Job: close the input side of a robot's forearm-roll reducer, keep its grease in, and carry the input shaft. Datum: the reducer's input face, z outward, mm.

- Reducer: 62 diameter, with a central recess of 44 and eight M3 clearance holes on a 54 circle, the first at 22.5°. The same screws hold reducer and adapter to the elbow. Its toothed cup begins 7 inside the recess.
- Shaft: 10 diameter from z −6 to 6, between a collar and a pulley. It runs in two sealed ball bearings, 10 × 19 × 5, with a 2 mm spacer between their inner rings.
- Belt: it passes over the screws, from z 7.8 outward.
- The shaft turns at up to 4,000 rpm with 0.29 N m at most.
- The bearings are pressed in from both ends and must not be squeezed against each other.
- Quantity: 200 a year.

Every working surface is round and shares one axis, so the part is turned from 6061-T6 bar and drilled on the mill.

It is 12 mm long, exactly the two bearings with their spacer. A spigot 6 mm long centres it in the 44 mm recess and stops 1 mm short of the toothed cup. The flange outside is 62 mm across, like the reducer, and also 6 mm thick.

Between the bearing seats stands a rib 1.9 mm wide, bored to 16.5 mm. The spacer is 2 mm, so the inner rings meet it while the outer rings keep 0.1 mm of play at the rib, and the balls aren't loaded sideways. The seats are 0.005 mm under the bearings' size, a light press.

An O-ring groove, 2 mm wide and 1.13 deep in the spigot, closes the joint to the reducer; the sealed bearings close the shaft. The eight screw heads lie in counterbores 3.2 mm deep, just under the face, because the belt runs less than 2 mm above it.

CAD program (CadQuery, mm):

```python
"""J4 adapter."""

import cadquery as cq

FIT = 0.04  # off each spigot
FAST_PRESS = 0.005  # both rings of an input bearing (k5, K6); this takes 0.004 to 0.014 of its C3 clearance, which is 0.008 to 0.023 at a bore of 10
END_PLAY = 0.1  # by which the spacer between two input bearings is longer than the rib between their outer rings
CLEARANCE = 3.4
COUNTERBORE = (6, 3.2)

CUP_D, CUP_RECESS = 62, 44
HOLES, HOLES_D, HOLES_START = 8, 54, 22.5
SEAT, WIDTH = 19, 5  # 6800
ADAPTER_FLANGE = 6
EDGE = 0.3  # chamfer on turned edges
ORING_GROOVE = (1.15, 2)
PAIR = 12  # two of a size, and the length over both


def turned(profile):
    """A solid of revolution about the plane's normal, from (diameter, height) points."""
    return cq.Workplane("XZ").polyline([(d / 2, z) for d, z in profile]).close().revolve(360, (0, 0, 0), (0, 1, 0))


# Closes a reducer's input side and carries the input shaft; its outer face is z = 0.
spigot = CUP_RECESS - FIT
seat = SEAT - FAST_PRESS
rib = SEAT - 2.5
rib_top = -WIDTH - END_PLAY
rib_bottom = WIDTH - PAIR

outside = [
    (spigot - 2 * EDGE, -PAIR),
    (spigot, -PAIR + EDGE),
    (spigot, -ADAPTER_FLANGE),
    (CUP_D - 2 * EDGE, -ADAPTER_FLANGE),
    (CUP_D, -ADAPTER_FLANGE + EDGE),
    (CUP_D, -EDGE),
    (CUP_D - 2 * EDGE, 0),
]
inside = [
    (seat + 2 * EDGE, -PAIR),
    (seat, -PAIR + EDGE),
    (seat, rib_bottom),
    (rib + 2 * EDGE, rib_bottom),
    (rib, rib_bottom + EDGE),
    (rib, rib_top - EDGE),
    (rib + 2 * EDGE, rib_top),
    (seat, rib_top),
    (seat, -EDGE),
    (seat + 2 * EDGE, 0),
]
body = turned(outside + inside[::-1])

depth, width = ORING_GROOVE
groove_d, groove_z = CUP_RECESS - 2 * depth, 1.8 - PAIR
body = body.cut(
    turned([(groove_d, groove_z), (groove_d + 8, groove_z), (groove_d + 8, groove_z + width), (groove_d, groove_z + width)])
)

result = (
    body.faces(">Z")
    .workplane(origin=(0, 0, 0))
    .polarArray(HOLES_D / 2, HOLES_START, 360, HOLES)
    .cboreHole(CLEARANCE, *COUNTERBORE)
)
```
